A robot's soft neck skin would crease when the head turns. It needs a yielding support behind it, onto which it is poured. Sixty sets a year. Datum: the yaw axis at table height, y to the rear.

- The skin's inner face is round: radius 50 at z = 412 (centre y = 4), 46 at z = 436 (y = 1.5), 44.5 at z = 455 and 44 from z = 475 to 515 (both y = 0).
- Two stiff hoops, 2 mm thick and 4 mm high, lie against the skin. They cross the axis at z = 447 and z = 475, and rise rearward by 9° and 19°.
- Below, a clamped hem ends at z = 415. Above, a ring on the head has its foot on a plane through z = 504 that rises 28° rearward.
- Inside, two 4 mm push rods stand 33 mm from the axis.
- The head turns 45° and nods 25° each way, and the support should add little torque.

It must fill the space behind the skin yet twist with it, so I use soft platinum-cured silicone foam, poured round a plug in a split mould. Polyurethane foam won't do: its amine and tin catalysts can keep the skin's platinum silicone from curing. The mould leaves a closed face on the foam, so the outside is rubbed open and wiped clean of release agent before the skin is poured. The silicone then bonds to the foam and keys into its pores, and no glue is needed.

The wall is 5 mm. At the waist that leaves a bore of radius 39, and the rods reach to 35, so they pass with 4 mm to spare at rest.

Two grooves in the outside, 2 mm deep and 4 mm high, take the hoops flush, so no step shows through the skin. They follow the hoops' slopes, and 3 mm of foam remains behind them.

The sleeve starts at z = 415, above the hem. Its top follows the head ring's slope 1 mm below the ring and is cut level at z = 505 toward the nape. How well it prevents creases has to be tried on a moving neck.

The part in CadQuery (millimetres):

```python
"""Neck sleeve."""

import math
import cadquery as cq


def sin(angle):
    return math.sin(math.radians(angle))


def cos(angle):
    return math.cos(math.radians(angle))


def round_about(radius, angle, y=0):
    """x and y at an angle from the front, toward the bust's left."""
    return radius * sin(angle), y - radius * cos(angle)


NECK_Y = 10  # the yaw axis
SKIN = 3  # poured platinum silicone, Shore 00-30; its rim and hem are laid up first in Shore A 40
NECK_ROWS = [(412, 53, -39), (422, 51.5, -38.5), (436, 49, -37.5), (455, 47.5, -37.5), (475, 47, -37), (515, 47, -37), (523, 51, -41), (548, 54, -44)]  # z, radius, front y
NECK_WAIST = NECK_ROWS[4][0]
NECK_TOP = (514, 28)  # height and slope of the neck skin's rim, inside the head and under the open jaw
NECK_RING = (2.5, -10, -1)
SLEEVE_T, SLEEVE_TOP, NECK_RIB, NECK_RIBS = 5, 505, (2, -2, 2), [(447, 9), (475, 19)]  # foam behind the skin, and the height and slope of its two ribs
WALL = 3
WELL_Z = NECK_ROWS[0][0]
UP = (0, 0, 1)


def steps(first, last, count):
    return [first + (last - first) * k / (count - 1) for k in range(count)]


def row_at(rows, x):
    """A table's values at x, on a smooth curve that never overshoots them."""
    x = min(max(x, rows[0][0]), rows[-1][0])
    k = min(sum(r[0] <= x for r in rows), len(rows) - 1) - 1
    h = rows[k + 1][0] - rows[k][0]
    t, values = (x - rows[k][0]) / h, []
    for i in range(1, len(rows[0])):
        rates = [(rows[j + 1][i] - rows[j][i]) / (rows[j + 1][0] - rows[j][0]) for j in (max(k - 1, 0), k, min(k + 1, len(rows) - 2))]
        p, q = (2 * a * b / (a + b) if a * b > 0 else 0 for a, b in zip(rates, rates[1:]))
        values.append((1 + 2 * t) * (1 - t) ** 2 * rows[k][i] + t * (1 - t) ** 2 * h * p + t * t * (3 - 2 * t) * rows[k + 1][i] + t * t * (t - 1) * h * q)
    return values


def neck_plane(z, slope):
    """Across the neck, rising toward the nape."""
    return cq.Plane(origin=(0, NECK_Y, z), xDir=(0, cos(slope), sin(slope)), normal=(0, -sin(slope), cos(slope)))


def neck_body(depth):
    """The neck, so far under its surface: it sweeps in from the hem to its waist, and is turned from there up."""
    x_dir = (*round_about(1, 170), 0)
    sections = []
    for z in steps(WELL_Z - 0.5, NECK_WAIST, 5):
        r, front = row_at(NECK_ROWS, z)
        plane = cq.Plane(origin=(0, front + r, z), xDir=x_dir, normal=UP)
        sections.append(cq.Workplane(plane).circle(r - depth).val())
    lower = cq.Workplane(obj=cq.Solid.makeLoft(sections))

    profile = [(r - depth, z) for z, r, _ in NECK_ROWS if z >= NECK_WAIST]
    upper = (
        cq.Workplane(cq.Plane(origin=(0, NECK_Y, 0), xDir=x_dir, normal=(-cos(170), -sin(170), 0)))
        .polyline([(0, NECK_WAIST), *profile, (0, profile[-1][1])])
        .close()
        .revolve(360, (0, 0, 0), (0, 1, 0))
    )
    return lower.union(upper)


def neck_slab(level, low, high):
    """All between two sloping planes, so far above a level."""
    z, slope = level
    return (
        cq.Workplane(neck_plane(z, slope))
        .workplane(offset=low * cos(slope))
        .rect(200, 200)
        .extrude((high - low) * cos(slope))
    )


def sleeve_span():
    """All between the foam sleeve's ends."""
    return (
        cq.Workplane("XY", origin=(0, NECK_Y, WELL_Z + WALL))
        .rect(180, 140)
        .extrude(SLEEVE_TOP - WELL_Z - WALL)
        .cut(neck_slab(NECK_TOP, NECK_RING[1] - 1, 50))
    )


def sleeve_form():
    """The outside of the foam sleeve, with a groove for each rib."""
    wall, low, high = NECK_RIB
    form = neck_body(SKIN).intersect(sleeve_span())
    core = neck_body(SKIN + wall)
    for level in NECK_RIBS:
        form = form.cut(neck_slab(level, low, high).cut(core))
    return form


result = sleeve_form().cut(neck_body(SKIN + SLEEVE_T))
```
